The pipette's display sits behind a clear window in the front shell. I need the piece between them: it holds the window and the display's glass to the shell and hides the glass's edges.

Measured from the display's centre, the shell's recess is 35.5 mm wide, 1.5 mm deep in the middle and 0.8 mm at the sides. On the centre line it runs from 26.65 mm below to 24.75 mm above. Both ends are arcs that crown upward and lie 2.3 mm lower at the sides. Corner radii are 2.65 mm at the top and 0.95 mm at the bottom.

The glass, 31 × 40 mm, lies flush with the recess's floor in an opening of 31.4 × 40.4 mm. Only its outer 1 mm may be covered. The window is 1 mm thick and must not stand proud in the middle. People wipe the front with 70% ethanol. Yearly need: 5,000.

Three parts have to be joined in one plane, so this is a flat frame of black PET film with adhesive on both faces. A steel-rule die cuts it, which is cheap to make for 5,000 a year.

The opening is 29 × 38 mm, the smallest that the display allows. It laps the glass by 1 mm all round and covers the 0.2 mm gap between glass and shell. At the sides the frame is 3.1 mm wide, of which 1.9 mm sticks to the shell. The top and bottom are wider.

The outline stays 0.15 mm inside the recess, so the film lies flat without touching the recess's walls. The ring is unbroken, because a joint in it would let ethanol through to the display.

At 0.3 mm thick it brings the window's face to 1.3 mm above the recess's floor. That is 0.2 mm below the shell in the middle. At the sides, where the shell curves away, the window's edge stands about 0.5 mm proud.

The part in FreeCAD (millimetres):

```python
"""Window tape.

The origin lies in the plane of the recess's floor, 57 mm below the display's centre; y runs up the display, z out toward the window.
"""

import FreeCAD as App
import Part
from FreeCAD import Vector

TAPE_T = 0.3
WINDOW_HALF, WINDOW_FOOT, WINDOW_TOP, WINDOW_SAG = 17.6, 30.5, 81.6, 2.3
SCREEN_Y = 57
SCREEN_SIZE = (29, 38)


def upright_edges(shape):
    return [e for e in shape.Edges if e.BoundBox.ZLength > TAPE_T / 2]


def window_solid():
    half, foot, top = WINDOW_HALF, WINDOW_FOOT, WINDOW_TOP
    low_left, low_right = Vector(-half, foot - WINDOW_SAG, 0), Vector(half, foot - WINDOW_SAG, 0)
    high_left, high_right = Vector(-half, top - WINDOW_SAG, 0), Vector(half, top - WINDOW_SAG, 0)
    outline = Part.Wire([
        Part.Arc(low_left, Vector(0, foot, 0), low_right).toShape(),
        Part.LineSegment(low_right, high_right).toShape(),
        Part.Arc(high_right, Vector(0, top, 0), high_left).toShape(),
        Part.LineSegment(high_left, low_left).toShape(),
    ])
    solid = Part.Face(outline).extrude(Vector(0, 0, TAPE_T))
    upper = [e for e in upright_edges(solid) if e.CenterOfMass.y > SCREEN_Y]
    solid = solid.makeFillet(2.5, upper)
    lower = [e for e in upright_edges(solid) if e.CenterOfMass.y < SCREEN_Y]
    return solid.makeFillet(0.8, lower)


width, height = SCREEN_SIZE
screen = Part.makeBox(width, height, TAPE_T, Vector(-width / 2, SCREEN_Y - height / 2, 0))
screen = screen.makeFillet(0.8, upright_edges(screen))

tape = window_solid().cut(screen)

result = tape
Part.show(result)
```
